Two kinds of sheet cover on a crawler frame need something for their M8 screws to bite in. One part should do both jobs.
- Motor housing, six places: welded inside a 5 mm shell, flush with its rim. The shell's inside is curved to a 130 mm radius in some places and straight in others. The screw's axis is 17 mm in from it. The screw reaches 9 mm past the cover.
- Frame wall, four places: welded flat behind a 6 mm wall, on a 9 mm hole. The screw reaches 11 mm past the wall. The edge of a service opening runs 13 mm from the hole's centre, and the opening must stay clear.
- Covers come off for service, in mud and wet.
- 2,000 a year.

Both jobs need a thread that lasts through many removals, so the tab is 10 mm thick: the housing screw gets 9 mm of thread, and the wall screw the full 10. It is cut by laser from S355, which welds well to shell and wall, then drilled and tapped M8.

It measures 30 x 24 mm. Half the width is 12 mm, so on the wall it ends 1 mm short of the service opening. Lengthwise, 17 mm lies between the thread's axis and the shell, and 13 mm on the other side of that axis.

The welded end is curved to 130 mm, to fit the round part of the shell. On a straight part that leaves only about 0.5 mm at the corners, which the weld fills. The free corners are rounded to 5 mm, since hands and hoses pass there.

The model, in build123d:

```python
"""Cover tab. Its +x end is welded to the guard; behind the access cover it is welded flat on the wall."""

from build123d import *

GUARD_R = 135
GUARD_T = 5
TAB, TAB_T, TAB_INSET = (30, 24), 10, 22

with BuildPart() as tab:
    with BuildSketch() as outline:
        with Locations((TAB_INSET - GUARD_T, 0)):
            Rectangle(*TAB, align=(Align.MAX, Align.CENTER))
            Circle(GUARD_R - GUARD_T, align=(Align.MAX, Align.CENTER), mode=Mode.INTERSECT)
        fillet(outline.vertices().group_by(Axis.X)[0], 5)
    extrude(amount=TAB_T / 2, both=True)
    Hole(4)  # M8

result = tab.part
```
